Two of these turn an axle housing, and they have to find its holes by themselves. The head comes down with the holes anywhere; the pins give way, then spring out when the holes pass.

Along the pin's axis, z = 0 is the seat of the drive ring. The ring has a 16 mm reamed hole from z = -6 to its face at z = 30. Below it is a pocket 22 mm across with its floor at z = -44. A coil spring stands on that floor, 16.2 mm inside and 19 mm outside, and is 34 mm long when the pin is out. The housing's holes are 16.2 mm across and 25 mm deep.

Pushed back, the pin must vanish below the face. The pair stands at a radius of 72 mm and passes 1160 N m, 2354 at the peak. Grit is present. 40 a year.

One turned piece does three jobs. The 15.96 mm shank slides in the ring and stands 20 mm proud. A 20 mm head, 4 mm thick, stops under the ring and takes the spring. A 15 mm tail guides the coil and meets the pocket's floor after 21 mm, when the tip lies 1 mm under the face. The clamping force therefore never reaches the pin.

At the peak each pin carries 2354 / (2 x 0.072) = 16.3 kN, which is 82 MPa of shear. A 3 mm chamfer on the nose helps it drop in and leaves 17 mm of straight shank in the hole. With the force at the middle of that, bending is 16.3 kN x 8.5 mm / 399 mm³ = 350 MPa, and twice that if one pin bears alone.

Mild steel would yield, so it is 42CrMo4, turned, hardened to about 45 HRC and ground. The hard surface also resists the grit.

The part in CadQuery (millimetres):

```python
"""Drive pin. Hardened and ground, and greased in its reamed hole; pushed right back, it lies under the ring's face."""

import cadquery as cq

LEAD_IN = 0.6
DRIVE_RING_START = -6
DRIVE_PIN_SIZE = 16
DRIVE_PIN_START, COLLAR_START, DRIVE_PIN_END = -23, -10, 50
TAIL_DIAMETER, COLLAR_DIAMETER = 15, 20
NOSE = 3

tail = (
    cq.Workplane("XY", origin=(0, 0, DRIVE_PIN_START))
    .circle(TAIL_DIAMETER / 2)
    .extrude(COLLAR_START - DRIVE_PIN_START)
    .faces("<Z").edges().chamfer(LEAD_IN)
)

collar = (
    cq.Workplane("XY", origin=(0, 0, COLLAR_START))
    .circle(COLLAR_DIAMETER / 2)
    .extrude(DRIVE_RING_START - COLLAR_START)
    .faces("<Z or >Z").edges().chamfer(LEAD_IN)
)

pin = (
    cq.Workplane("XY", origin=(0, 0, DRIVE_RING_START))
    .circle((DRIVE_PIN_SIZE - 0.04) / 2)
    .extrude(DRIVE_PIN_END - DRIVE_RING_START)
    .faces(">Z").edges().chamfer(NOSE)
)

result = tail.union(collar).union(pin)
```
